- Hinges a clear plastic lid on a drum, and stops it when open. Datum: pivot axis; x away from the drum, z up, with the lid shut. The drum leans 6° away from the hinge.
- Lid: about 1.3 kg with its fittings, centre of mass 290 mm from the pivot. Its hinge lug has a flat top at z 28, is 140 mm wide there and reaches to x 28. Two M5 fixings at x -19, y ±57.
- Pivot rod: 12 mm, between two fixed cheeks 154 mm apart.
- A fixed stop bar has its face at x -45 and reaches from z -69 to -29.
- The lid must stay open by its own weight, 100° to 115° from shut.
- Splashes, daily washing, and a cook who lets the lid drop back.
- 300 a year.

Plastic could crack if the lid's lug took the blow of the stop, so a metal cap does it. I use 3 mm 304, laser-cut and folded.

The top lies on the lug. Two ears fold down beside it and turn on the rod through 12.3 mm holes. Over the ears it measures 153 mm, which leaves 0.5 mm at each cheek.

The back folds down behind the lug and ends in a slanted tail, with its tip at about x 47, z -33. As the lid opens, the tail swings under the pivot and meets the stop bar at 106°. The drum's lean leaves the lid 10° past upright there, and its weight holds it open with at least 13 N x 0.29 m x sin 10° = 0.65 N m. The tail presses the bar 35 mm below the pivot, with at least 18 N at rest.

The tail is narrowed to 90 mm. Two 5 mm holes take clinch studs, so the top stays smooth to wipe.

CAD program (CadQuery, mm):

```python
"""Hinge leaf. It caps the lid's lug; its ears turn on the rod and its tail lands on the stop bar."""

import math

import cadquery as cq

PLATE = 3
SKIRT_Z = 722
LID_T = 3
HINGE = (289, 732)
HINGE_W = 154
HINGE_ROD_D = 12
TAIL = (47, -33)
LUG_H = 35
LEAF_STUDS = [(-19, -57), (-19, 57)]

z, y = SKIRT_Z + LUG_H + LID_T + PLATE / 2 - HINGE[1], (HINGE_W - 1 - PLATE) / 2
half = PLATE / 2

# The top plate and its tail, with the bends' corners still sharp
slope = math.atan2(TAIL[0] - 30.5, -1 - TAIL[1])
miter = half * math.tan(slope / 2)
dx, dz = half * math.cos(slope), half * math.sin(slope)
leaf = (
    cq.Workplane("XZ")
    .polyline([
        (-30, z + half),
        (30.5 + half, z + half),
        (30.5 + half, -1 + miter),
        (TAIL[0] + dx, TAIL[1] + dz),
        (TAIL[0] - dx, TAIL[1] - dz),
        (30.5 - half, -1 - miter),
        (30.5 - half, z - half),
        (-30, z - half),
    ])
    .close()
    .extrude(y - 1.5 * PLATE, both=True)
)

# Each bend is one plate thickness inside and two outside
for corner, radius in [
    ((30.5 + half, 0, z + half), 2 * PLATE),
    ((30.5 - half, 0, z - half), PLATE),
    ((30.5 + half, 0, -1 + miter), PLATE),
    ((30.5 - half, 0, -1 - miter), 2 * PLATE),
]:
    leaf = leaf.edges(cq.selectors.NearestToPointSelector(corner)).fillet(radius)

# The tail is narrower than the plate
leaf = leaf.cut(
    cq.Workplane("XY", origin=(40, 0, 2))
    .pushPoints([(0, -y), (0, y)])
    .rect(30, 60)
    .extrude(-50)
)

# The folded sides
sides = (
    cq.Workplane("XY")
    .box(28, 2 * y + PLATE, z + half, centered=(True, True, False))
    .edges("|X and >Z")
    .fillet(2 * PLATE)
)
inside = (
    cq.Workplane("XY")
    .box(28, 2 * y - PLATE, z - half, centered=(True, True, False))
    .edges("|X and >Z")
    .fillet(PLATE)
)
leaf = leaf.union(sides.cut(inside))

# The round ears and the rod's holes
ears = (
    cq.Workplane("XZ", origin=(0, half - y, 0))
    .circle(14)
    .extrude(PLATE)
    .mirror("XZ", union=True)
)
rod = cq.Workplane("XZ").circle(HINGE_ROD_D / 2 + 0.15).extrude(y + PLATE, both=True)
leaf = leaf.union(ears).cut(rod)

# The stud holes
leaf = leaf.cut(cq.Workplane("XY").pushPoints(LEAF_STUDS).circle(2.5).extrude(z + PLATE))

result = leaf
```
